Please design the first of three gripping jaws for a drill chuck that holds shanks from 3 to 16 mm. Positions are from the body's nose face, rearward, and from the chuck's axis.

The jaw slides in an 11 mm bore that converges forward at 15°, its axis 6.2 mm out at the face. Shut, its tip stands 24.3 mm ahead of the face and it meets its two neighbours, 120° round. Open, it has moved back 25.75 mm axially, and its tail stops on a wall at 65 mm. The surrounding sleeve leaves 26.75 mm of radius from 57 to 63.5 mm.

A nut at 28 to 41 mm drives it. The right-hand buttress thread has a 3 mm axial pitch, and its pitch cone lies 3 mm outside the jaw's axis. Load flank 4°, back flank 45°, teeth 0.55 mm over the cone. With the jaw shut, a load flank crosses the cone at 28.75 mm. Push is 3,700 N, grip 7.1 kN. Chips and oil; 3,000 a year.

The jaw has to slide, grip and carry a thread on one slim rod, so it is 42CrMo4, hardened through. It is cut from bar, milled and ground to 10.96 mm, which leaves 0.04 mm of play. A length of 64.5 mm brings the tail to its stop just as the jaw is fully open.

The gripping land is parallel to the chuck's axis, about 27 mm long, and hollowed to an 8 mm radius. It fits a 16 mm shank and touches a thin one along its middle. Facets at 60° to either side meet the neighbouring jaws with 2.6 mm left between the lands.

The thread's grooves have 0.25 mm root fillets. Its crests are sunk well below the rod's surface, or the open tail would strike the sleeve. The first groove starts 26 mm behind the tip, so a plain shank still fills the mouth of the bore when the jaw is shut.

The model, in OpenSCAD:

```openscad
// Jaw 1. z runs along the rod from its tip. Land, facets and teeth are cut about the axis of the shut chuck.

$fn = 96;

CHAMFER = 0.5;
JAWS = 3;
JAW_D = 11;
JAW_ANGLE = 15;
JAW_CIRCLE = 6.2;  // radius at which the jaw bores leave the nose face
JAW_PLAY = 0.04;
JAW_LENGTH = 64.5;
GRIP_SHUT = 2.6;  // between the lands at the two stops
GRIP_OPEN = 16.4;
OUT_SHUT = 24.3;
BITE_D = 16;  // the three lands are ground to this bore in the assembled chuck, true to its JT3 socket
SLOPE = tan(JAW_ANGLE);
COS = cos(JAW_ANGLE);
JAW_R = (JAW_D - JAW_PLAY) / 2;
SPREAD = (GRIP_OPEN - GRIP_SHUT) / 2;
OUT_OPEN = OUT_SHUT - SPREAD / SLOPE;
PITCH = 3;
LOAD_FLANK = 4;
ADDENDUM = 0.55;
DEDENDUM = 0.8;
ROOT_W = 0.4;
ROOT_FILLET = 0.25;
PITCH_OFFSET = 3;  // from a jaw's axis out to the pitch cone: sunk so deep, the last tooth clears the sleeve at full height
GROOVE_ARC = 16.5;  // pitch radius of the jaws' teeth, just under the nut's smallest
GROOVE_SWEEP = 60;  // angle of the groove cutters, wider than the jaw
NUT_FRONT = 28;
NUT_REAR = 41;
THREAD_CHAMFER = 2;
FIRST_GROOVE = NUT_FRONT - CHAMFER - (OUT_SHUT - OUT_OPEN);  // where a shut jaw's plain shank ends, inside the nose
SLEEVE_D = 58.2;

// Radius of the thread's pitch cone.
function pitch_r(z) = JAW_CIRCLE + z * SLOPE + PITCH_OFFSET;

// Load flank and root of a thread groove, from so far beyond its pitch point (r, z).
function buttress(r, z, mouth) =
    let (
        corner = [r - DEDENDUM, z + DEDENDUM * tan(LOAD_FLANK)],
        centre = corner + ROOT_FILLET * [1, tan(45 - LOAD_FLANK / 2)],
        steps = 8
    )
    [
        [r + mouth, z - mouth * tan(LOAD_FLANK)],
        for (i = [0 : steps])
            let (a = 270 - LOAD_FLANK - i * (90 - LOAD_FLANK) / steps)
            centre + ROOT_FILLET * [cos(a), sin(a)],
        [corner[0], z + ROOT_W]
    ];

FACET_ANGLE = 180 / JAWS;
LEAD_ANGLE = atan(PITCH / (2 * PI * pitch_r((NUT_FRONT + NUT_REAR - THREAD_CHAMFER) / 2)));
CREST = PITCH * SLOPE + ADDENDUM;  // of the tooth behind a jaw's groove, over the groove's pitch point

number = 1;
flare = JAW_D * tan(FACET_ANGLE);

// Places the shut chuck's frame about a jaw that stands on z.
module chuck() {
    rotate([0, -JAW_ANGLE, 0])
        translate([OUT_SHUT * SLOPE - JAW_CIRCLE, 0, OUT_SHUT])
            children();
}

// A groove and the room over the crest behind it, about the groove's pitch point.
module jaw_groove(left_out) {
    crest = GROOVE_ARC + CREST;
    behind = PITCH + ROOT_W;
    flank = buttress(GROOVE_ARC + left_out, left_out, JAW_R);
    translate([-GROOVE_ARC, 0, 0])
        rotate([0, 0, -GROOVE_SWEEP / 2])
            rotate_extrude(angle = GROOVE_SWEEP, $fn = 192)
                polygon(concat(flank, [
                    [crest, ROOT_W + DEDENDUM + CREST],
                    [crest, behind],
                    [flank[0][0], behind]
                ]));
}

// The grooves of a shut jaw. Each jaw's lie a third of a pitch behind the last one's.
module jaw_grooves(number) {
    for (k = [-1 : floor(JAW_LENGTH / PITCH) - 1]) {
        z = FIRST_GROOVE + (k + (number - 1) / JAWS) * PITCH;
        if (z > FIRST_GROOVE - PITCH + ROOT_W && z < JAW_LENGTH * COS - OUT_SHUT)
            translate([pitch_r(z), 0, z])
                rotate([LEAD_ANGLE, 0, 0])
                    jaw_groove(max(FIRST_GROOVE - z, 0));
    }
}

module rod() {
    rotate_extrude()
        polygon([
            [0, 0],
            [JAW_R, 0],
            [JAW_R, JAW_LENGTH - CHAMFER],
            [JAW_R - CHAMFER, JAW_LENGTH],
            [0, JAW_LENGTH]
        ]);
}

// tip, facets and the hollow gripping land
module facets() {
    translate([0, 0, -OUT_SHUT])
        linear_extrude(height = JAW_LENGTH + JAW_R)
            difference() {
                polygon([[0, 0], [JAW_D, -flare], [SLEEVE_D, 0], [JAW_D, flare]]);
                translate([(GRIP_SHUT - BITE_D) / 2, 0])
                    circle(d = BITE_D, $fn = 192);
            }
}

difference() {
    intersection() {
        rod();
        chuck() facets();
    }
    chuck() jaw_grooves(number);
}
```
